Turning this screw sets the gap between a bolt cutter's edges, and it then holds that setting against 9 kN of thrust. It works in an M8 thread through a 4 mm bridge and pushes on a flat steel seat 10 mm across; measured from the seat, the bridge's outer face is at 10.5 mm and moves out by about 2.3 mm over the range. The bridge swings as it moves, and tilts the screw by up to 5° from square to the seat. A lock screw 18 mm to one side has its head's top at 15.8 mm, up to 16.5 mm when slackened, and both screws must take the same 10 mm spanner. The tool is carried in damp vans, and 50,000 screws are needed a year.

At 9 kN an M8 thread, with 36.6 mm² of stress area, sees about 245 MPa. Hardened 23MnB4 carries that easily and keeps the tip from spreading, as long as the thrust runs close to the screw's axis.

The length under the head is 18 mm. That puts the head's underside above the slackened lock screw, so the spanner swings over its neighbour. It also leaves more than 5 mm between head and bridge at the far end of the range, and the head can never bottom. At that end the screw leans toward the lock screw, and the spanner must be held about 0.5 mm up the head to pass over it.

An M8 screw usually has a 13 mm hexagon. This one is headed to 10 mm across flats and 4 mm high, to share the lock screw's spanner. The tip is rounded to a radius of 11 mm, with a 0.6 mm chamfer that starts the thread. At the far end of the range a flat tip fails: tilted by 5°, it bears on its rim, and at the bridge the thrust passes about 2.6 mm off the axis. That bends the screw with 23 N·m, about 750 MPa on top of the 245 MPa, and the sum is beyond the 940 MPa yield of even a class 10.9 screw. The rounded tip, within the same 18 mm length, keeps the thrust within 1 mm of the axis. That bends the screw with 9 N·m at most, about 290 MPa, and the sum of 535 MPa is within the 640 MPa yield of even a class 8.8 screw. At 9 kN the rounded tip sinks about 0.07 mm into a seat of 200 HB, so the gap must be set again after the first full cuts.

Cold heading and thread rolling make the whole shape without cutting. Blackening, kept oiled, protects it and adds almost nothing to the thread.

The model, in CadQuery:

```python
"""Adjusting screw."""

from math import cos, radians
import cadquery as cq

HEAD_H = 4
ADJUST_M = 8
ADJUST_L = 18
ADJUST_AF = 10
TIP_R = 11  # keeps the thrust near the axis when the screw tilts
TIP_CHAMFER = 0.6


def hexagon_profile(across_flats):
    """The round, chamfered head (r, z) that a hexagon is trimmed from."""
    corner = across_flats / 2 / cos(radians(30))
    return [(corner, 0), (corner, HEAD_H - 0.5), (across_flats / 2 - 0.1, HEAD_H)]


def hexagon(across_flats):
    prism = cq.Workplane("XY").polygon(6, across_flats / cos(radians(30))).extrude(HEAD_H)
    return (
        cq.Workplane("XZ")
        .polyline([(0, 0), *hexagon_profile(across_flats), (0, HEAD_H)])
        .close()
        .revolve(360, (0, 0, 0), (0, 1, 0))
        .intersect(prism)
    )


def tip_rise(r):
    """Height of the rounded tip's surface above its lowest point, at radius r."""
    return TIP_R - (TIP_R**2 - r**2) ** 0.5


d = ADJUST_M
length = ADJUST_L
across_flats = ADJUST_AF
rim = d / 2 - TIP_CHAMFER  # where the rounded tip meets the chamfer

screw = (
    cq.Workplane("XZ")
    .moveTo(0, 0)
    .lineTo(d / 2, 0)
    .lineTo(d / 2, tip_rise(rim) + TIP_CHAMFER - length)
    .lineTo(rim, tip_rise(rim) - length)
    .threePointArc((rim / 2, tip_rise(rim / 2) - length), (0, -length))
    .close()
    .revolve(360, (0, 0, 0), (0, 1, 0))
    .union(hexagon(across_flats))
)

result = screw
```
